Half of a telescopic driveshaft, on the gearbox side, for a model truck's rear wheel. As the wheel rises and drops, the shaft bends at its joint and changes length.

Distances are from the centre of the gearbox joint.
- Joint: a block 6.9 mm square, with a 2 mm steel pin 12 mm long through it. The shaft turns on both ends of the pin.
- Facing it is a fork on a disc 14 mm across, whose face is 6.8 mm from the centre. The joint bends 31 degrees in use; allow for 40.
- Outer half: a tube with a cross-shaped socket, slots 3.3 mm wide and 8 mm across at the mouth, 25 mm deep, narrowing by 0.6 degrees a side. Its mouth is 42 mm from the wheel's joint.
- The joints' centres are 60.5 to 64.5 mm apart.
- Torque: 0.7 N m, both ways.
- Gritty, unlubricated; 100,000 a year.

With 0.7 N m, steel isn't needed. I mould the shaft in PA6 with 30% glass.

Two ears, 2.4 mm thick, straddle the block with 0.15 mm a side. Each takes 700 / 9.6 = 73 N from the pin, or 15 MPa in its hole. They end 3.2 mm beyond the pin's centre. Bent by 40 degrees, an ear's outer tip reaches 6 x sin 40 + 3.2 x cos 40 = 6.3 mm toward the facing disc at 6.8, so it stays free.

The sliding part is a cross of two bars, 2.6 mm thick and 7.3 mm across. In the tapered socket it has 0.35 mm a side at the mouth and 0.1 mm at its tip when pushed right in, so grit there must be tried. Its torsion constant is about 70 mm⁴, and 700 x 2.6 / 70 gives 26 MPa.

The cross ends 42 mm from the joint. That leaves 19.5 mm in the socket at the longest and 1.5 mm before its floor at the shortest. A cross also opens cleanly in a mould parted along the axis.

The part in CadQuery (millimetres):

```python
"""Inner driveshaft."""

import cadquery as cq

PLAY = 0.2
CROSS_PIN = 2
HALF_SHAFT = 42
EAR_IN = 3.6
EAR_R = 3.2
EAR_BEVEL = 0.6
JOINT_W = 12
COLLAR = 6.8


def fork(hole_d):
    """Two ears on a collar, about the middle of a universal joint."""
    thickness = JOINT_W / 2 - EAR_IN
    ear = (
        cq.Workplane("XY", origin=(0, EAR_IN, -EAR_R))
        .box(2 * EAR_R, thickness, COLLAR + 1 + EAR_R, centered=(True, False, False))
        .edges("|Y and <Z")
        .fillet(EAR_R - 0.1)
        .faces("<Y")
        .edges()
        .chamfer(EAR_BEVEL)
    )
    pin_hole = (
        cq.Workplane("XZ", origin=(0, JOINT_W / 2, 0))
        .circle(hole_d / 2)
        .extrude(thickness)
    )
    ear = ear.cut(pin_hole)
    collar = cq.Workplane("XY", origin=(0, 0, COLLAR)).circle(14 / 2).extrude(2)
    return collar.union(ear).union(ear.mirror("XZ"))


def spline(width, across, start, end):
    bar = cq.Workplane("XY", origin=(0, 0, start)).rect(width, across).extrude(end - start)
    return bar.union(bar.rotate((0, 0, 0), (0, 0, 1), 90))


shaft = fork(CROSS_PIN + PLAY).union(spline(2.6, 7.3, COLLAR + 2, HALF_SHAFT))

result = shaft
```
